This plate closes a drive's tubular body against water (IP65), cools its power board and carries a plug-on cap. Datum is the body's rear face, rearward positive, x toward the cable side: the body, 62 mm round with two 42 mm wide ribs out to x = ±34, has a 56 H7 bore and M3 threads at (26, ±17.5) and (-29.5, ±16.7) mm for sealing screws, with an O-ring under the head; six transistors end at -7.3 mm under a 10 x 20 mm area at x = -7, and other board parts reach -2.2 mm. The cap's rim, 61.5 mm wide, half round and square out to x = 34, lands at +5 mm, with a 3 mm wide gasket just inside its edge. M3 screws parallel to y hold the cap at x = 7, +10.6 mm, from pads at y = ±26.5 in 8.9 mm wide channels. A 5.1 x 28 mm pin header passes at (-16, -1.3) and plugs in over the cap's last 5.5 mm, and an 8 x 15 mm terminal at (9, 0) reaches down to +4 mm. Yearly need: 2,000.

Heat, sealing and guidance meet in one piece, so I mill it from aluminium 6061-T6, with the lugs in one with the plate.

Inside the spigot a 51 mm pocket clears the board parts. One boss of 10 x 20 mm stays standing to -5.5 mm over the transistors. That leaves 1.8 mm for a soft 3 mm thermal pad, squeezed by 40 %. The spigot carries an O-ring groove.

The plate is 5 mm thick, as the cap's position asks, and squares off on the cable side to give its rim a flat land. A 33 x 6.4 mm slot passes the header. It opens the body into the cap, so the cap's gasket has to keep water out of both. A recess 2 mm deep keeps 1 mm of air under the terminal.

The two lugs are 8 mm wide and 11 mm high with chamfered tops. They enter the cap's channels before the pins meet their socket, and their cross threads take the cap screws. Counterbores sink the four body screws below the face. The pair at x = 26 comes up inside the cap's gasket, from a joint that lies outside the spigot's O-ring, so only the O-rings under the screw heads keep water out there: plain screws won't do.

The part in FreeCAD (millimetres):

```python
"""Rear plate."""

import math
import FreeCAD as App
import Part
from FreeCAD import Vector

M3 = 3
CLEARANCE = {M3: 3.4}
COUNTERBORE = {M3: 6}
CORD_DEPTH = 1.2
CORD_GROOVE = 2.1
BODY_D = 62
RIB_W = 42
RIB_TOP = 34
RIB_ROUND = 1.5
RIB_ROOT = 4.5
ROOM_D = 56
REAR_SCREWS = [(x, side * y) for x, y in ((26, 17.5), (-29.5, 16.7)) for side in (1, -1)]  # one pair inside the cap's gasket, one outside it
REAR_SEAT = 1.8
PITCH = 2.54
STACK_AT = (-16, -PITCH / 2)
TERMINAL_X = 9
REAR_T = 5
REAR_SPIGOT_L, REAR_POCKET_D, REAR_GROOVE_Z, REAR_CORNER, REAR_PLAY, REAR_FLOOR = 5.5, 51, 1.6, 3, 0.15, 0.6
REAR_SPIGOT_CHAMFER = 0.5
HEAT_BOSS_X = -7
HEAT_BOSS_W = 10
HEAT_BOSS_L = 20
STACK_SLOT_W, STACK_SLOT_L = 6.4, 33
TERMINAL_ROOM_W, TERMINAL_ROOM_L, TERMINAL_ROOM = 11, 19, 2  # a recess under the power terminal
LUG_X, LUG_FACE, LUG_W, LUG_T, LUG_H, LUG_LEAD, CAP_SCREW_Z = 7, 26.2, 8, 4.5, 11, 1.2, 5.6  # two countersunk screws hold the cap down on its lip
LUGS = [(LUG_X, side * (LUG_FACE - LUG_T / 2)) for side in (1, -1)]


def centred_box(w, l, h, x, y, z):
    """A box centred on (x, y) that stands on z."""
    return Part.makeBox(w, l, h, Vector(x - w / 2, y - l / 2, z))


def upright_edges(shape, x_min, x_max):
    """The edges along z between two x positions."""
    return [e for e in shape.Edges
            if e.BoundBox.ZLength > 0.9 * shape.BoundBox.ZLength and x_min < e.CenterOfMass.x < x_max]


def rounded_box(w, l, h, r, x, y, z):
    """A centred box with rounded upright edges."""
    box = centred_box(w, l, h, x, y, z)
    return box.makeFillet(r, upright_edges(box, x - w, x + w))


def cord_groove(spigot_d, z):
    outer = Part.makeCylinder(spigot_d / 2 + 0.5, CORD_GROOVE, Vector(0, 0, z))
    # the inner cylinder stands out at both ends
    inner = Part.makeCylinder(spigot_d / 2 - CORD_DEPTH, CORD_GROOVE + 2, Vector(0, 0, z - 1))
    return outer.cut(inner)


def body():
    """A round tube with two flat ribs; the rear plate is square on the cable side."""
    r, y = BODY_D / 2, RIB_W / 2
    x = -math.sqrt(r**2 - y**2)  # where the rib meets the tube
    a = math.radians(110)
    mid_x, mid_y = r * math.cos(a), r * math.sin(a)
    back = Part.makePolygon([Vector(0, -r, 0), Vector(RIB_TOP, -r, 0), Vector(RIB_TOP, r, 0), Vector(0, r, 0)])
    rib = Part.makePolygon([Vector(x, y, 0), Vector(-RIB_TOP, y, 0), Vector(-RIB_TOP, -y, 0), Vector(x, -y, 0)])
    upper = Part.Arc(Vector(0, r, 0), Vector(mid_x, mid_y, 0), Vector(x, y, 0)).toShape()
    lower = Part.Arc(Vector(x, -y, 0), Vector(mid_x, -mid_y, 0), Vector(0, -r, 0)).toShape()
    outline = Part.Wire(back.Edges + [upper] + rib.Edges + [lower])
    solid = Part.Face(outline).extrude(Vector(0, 0, REAR_T))
    solid = solid.makeFillet(REAR_CORNER, upright_edges(solid, RIB_TOP - 1, RIB_TOP + 1))
    solid = solid.makeFillet(RIB_ROUND, upright_edges(solid, -RIB_TOP - 1, -RIB_TOP + 1))
    return solid.makeFillet(RIB_ROOT, upright_edges(solid, -r, -1))


# plate and spigot
spigot_r = (ROOM_D - REAR_PLAY) / 2
lead = Part.makeCone(spigot_r - REAR_SPIGOT_CHAMFER, spigot_r, REAR_SPIGOT_CHAMFER, Vector(0, 0, -REAR_SPIGOT_L))
spigot = Part.makeCylinder(spigot_r, REAR_SPIGOT_L + 1 - REAR_SPIGOT_CHAMFER,
                           Vector(0, 0, -REAR_SPIGOT_L + REAR_SPIGOT_CHAMFER))
plate = body().multiFuse([spigot, lead]).removeSplitter()
plate = plate.cut(cord_groove(ROOM_D, -REAR_GROOVE_Z - CORD_GROOVE))

# pocket around the heat boss
pocket_h = REAR_FLOOR + REAR_SPIGOT_L
pocket = Part.makeCylinder(REAR_POCKET_D / 2, pocket_h, Vector(0, 0, -REAR_SPIGOT_L))
heat_boss = rounded_box(HEAT_BOSS_W, HEAT_BOSS_L, pocket_h, 1.5, HEAT_BOSS_X, 0, -REAR_SPIGOT_L)
plate = plate.cut(pocket.cut(heat_boss))

# slot for the stack
stack_x, stack_y = STACK_AT
straight = STACK_SLOT_L - STACK_SLOT_W
slot = centred_box(STACK_SLOT_W, straight, REAR_T, stack_x, stack_y, 0)
slot = slot.multiFuse([
    Part.makeCylinder(STACK_SLOT_W / 2, REAR_T, Vector(stack_x, stack_y + side * straight / 2, 0))
    for side in (1, -1)
]).removeSplitter()
plate = plate.cut(slot)

# recess under the power terminal
plate = plate.cut(rounded_box(TERMINAL_ROOM_W, TERMINAL_ROOM_L, TERMINAL_ROOM, 3.5,
                              TERMINAL_X, 0, REAR_T - TERMINAL_ROOM))

# counterbored screw holes
for x, y in REAR_SCREWS:
    plate = plate.cut(Part.makeCylinder(CLEARANCE[M3] / 2, REAR_T + 0.1, Vector(x, y, -0.1)))
    plate = plate.cut(Part.makeCylinder(COUNTERBORE[M3] / 2, REAR_T - REAR_SEAT, Vector(x, y, REAR_SEAT)))

# lugs for the cap
lugs = []
for x, y in LUGS:
    lug = centred_box(LUG_W, LUG_T, LUG_H, x, y, REAR_T)
    top = [e for e in lug.Edges if e.CenterOfMass.z > REAR_T + LUG_H - 0.01]
    lugs.append(lug.makeChamfer(LUG_LEAD, top))
plate = plate.multiFuse(lugs).removeSplitter()
plate = plate.cut(Part.makeCylinder(M3 / 2, 2 * BODY_D, Vector(LUG_X, -BODY_D, REAR_T + CAP_SCREW_Z), Vector(0, 1, 0)))

result = plate.removeSplitter()
Part.show(result)
```
